Please design the button that locks the car on a remote key. It is the most used of four, and the thumb must find it unseen.

Datum: the button's centre, at the underside of the housing's roof. The opening is Ø11.4; the face lies about 2 mm above, dished to 1.1 at the opening. Below it, a module's deck lies at 2.3 with a Ø4 hole in the middle. In this sits a sprung rubber pad, Ø3.2, its top at 2.4, which may be preloaded by 0.2. The module's walls stand 6 mm to each side and 5.8 ahead. A housing rib, 1 wide, starts 6.2 mm behind the centre and hangs 2 mm down; use it against turning.

The switch under the pad clicks after about 0.8 mm at 2.7 N. Travel must end at 1.1, on the deck, even at 30 N. The button must not fall out. -20 to +60 °C, 300,000 a year.

Finding it unseen settles the top: a dome of R20 with a dish 6.2 mm across and 0.65 deep, and five 1 mm dots round it that stand 0.3 proud.

The cap is ABS, injection moulded and cored from below; 1.1 mm remains under the dish. At Ø11 it has 0.22 mm of play all round. A flange 0.7 mm wider is trimmed at the front and sides to clear the module's walls; elsewhere it catches 0.48 mm under the roof. At the rear a fork with a 1.4 mm slot straddles the rib.

The Ø3 stem reaches 2.6 mm below the roof, so it rests 0.2 mm into the pad, which holds the cap up. It is bored 1.1 mm.

A bar 6.2 x 1.1 mm crosses the stem, 1.1 mm above the deck. Its ends land outside the Ø4 hole on about 2.4 mm², so even all 30 N gives only 12 MPa there, and the pad is spared.

The model, in CadQuery:

```python
"""Lock button.

The origin is on the button's axis at the flange's underside, 0.9 mm below the roof's; x points ahead.
Constants that end in _Z, and DECK_TOP, are heights from the back of the key.
LOCK_X and MODULE_END count along x from where the key's blade leaves its head.
"""

from math import sqrt
import cadquery as cq

RIB = 1
PLAY = 0.1
DRAFT = 0.6
INSIDE_R = 0.25
ROOF_Z = 12.5
LOCK_X = -15.7
LOCK_D = 11
DOME_H = 3.1
CAP_EDGE_R = 0.4
DOME_R = 20
LOCK_DISH_D = 6.2
DISH_DEPTH = 0.65
DOTS, DOT_D, DOT_CIRCLE_R = 5, 1, 4.4
FLANGE, FLANGE_T, CAP_WALL, CAP_CORE_H = 0.7, 0.9, 1, 1.1
CAP_Z = ROOF_Z - FLANGE_T
STEM_D, STEM_BORE, STOP_L, STOP_W, STROKE = 3, 1.1, 6.2, 1.1, 1.1  # a bar across the stem lands on the module's deck
FORK_L = 2
FORK_W = 3.8
MODULE_END, MODULE_SIDE = -8.8, 7.1  # the module's end in x and its side in y, next to this button
CASE_WALL = 1
RIM_T = 1.05
DECK_Z = 9.2
DECK_TOP = DECK_Z + CASE_WALL
SKIN_T = 0.5
PAD_T = 1.4
PAD_PRESS = 0.2
SKIN_Z = DECK_Z - SKIN_T
STEM_Z = SKIN_Z + PAD_T - PAD_PRESS  # the pad holds its cap up, and still stands 0.3 clear of its switch
ON_BASE = (True, True, False)


def domed_crown():
    """The drafted outside of the cap, with a domed top and a round edge."""
    ball = cq.Workplane(origin=(0, 0, DOME_H - DOME_R)).sphere(DOME_R)
    return (
        cq.Workplane()
        .circle(LOCK_D / 2)
        .extrude(DOME_H + PLAY, taper=DRAFT)
        .intersect(ball)
        .edges(cq.selectors.NearestToPointSelector((0, 0, DOME_H)))
        .fillet(CAP_EDGE_R)
    )


def domed_cap():
    """A hollow cap. Its flange stops under the roof, its stem presses the rubber pad, and its stop bar lands on the module's deck."""
    stop_z = DECK_TOP + STROKE - CAP_Z
    stem_z = STEM_Z - CAP_Z
    fork_x = -(LOCK_D / 2 + FORK_L)

    # the flange keeps inside the module's rim
    inset = RIM_T + 2.5 * PLAY
    end, side = MODULE_END - inset - LOCK_X, MODULE_SIDE - inset
    room = cq.Workplane(origin=(-LOCK_D, 0, 0)).box(
        LOCK_D + end, 2 * side, FLANGE_T, centered=(False, True, False)
    )
    flange = cq.Workplane().circle(LOCK_D / 2 + FLANGE).extrude(FLANGE_T).intersect(room)

    # a fork at the rear, astride the housing's rib
    fork = cq.Workplane(origin=(fork_x, 0, stop_z)).box(
        FORK_L + CAP_WALL / 2, FORK_W, FLANGE_T - stop_z, centered=(False, True, False)
    )
    slot = cq.Workplane(origin=(fork_x, 0, 0)).box(
        FORK_L - FLANGE + 3 * PLAY, RIB + 4 * PLAY, 2 * FLANGE_T, centered=(False, True, True)
    )

    core = (
        cq.Workplane()
        .circle(LOCK_D / 2 - CAP_WALL)
        .extrude(CAP_CORE_H, taper=DRAFT)
        .faces(">Z")
        .edges()
        .fillet(INSIDE_R)
    )
    web = cq.Workplane().box(LOCK_D - CAP_WALL, STOP_W, CAP_CORE_H, centered=ON_BASE)
    stop = cq.Workplane(origin=(0, 0, stop_z)).box(STOP_L, STOP_W, FLANGE_T - stop_z, centered=ON_BASE)
    stem = cq.Workplane(origin=(0, 0, stem_z)).circle(STEM_D / 2).extrude(CAP_CORE_H - stem_z)
    bore = cq.Workplane(origin=(0, 0, stem_z)).circle(STEM_BORE / 2).extrude(CAP_CORE_H - stem_z)

    return (
        flange.union(fork)
        .cut(slot)
        .union(domed_crown())
        .cut(core)
        .union(web)
        .union(stop)
        .union(stem)
        .cut(bore)
        .faces("<Z")
        .edges()
        .fillet(INSIDE_R)
    )


def dome_height(r):
    return DOME_H - DOME_R + sqrt(DOME_R**2 - r**2)


def dish(d, rim_z):
    """The ball that hollows a dish d across at height rim_z."""
    r = (d**2 / 4 + DISH_DEPTH**2) / (2 * DISH_DEPTH)
    return cq.Workplane(origin=(0, 0, rim_z - DISH_DEPTH + r)).sphere(r)


dots = (
    cq.Workplane(origin=(0, 0, dome_height(DOT_CIRCLE_R) - DOT_D / 6))
    .polarArray(DOT_CIRCLE_R, 0, 360, DOTS)
    .sphere(DOT_D / 2)
)

result = domed_cap().cut(dish(LOCK_DISH_D, dome_height(LOCK_DISH_D / 2))).union(dots)
```
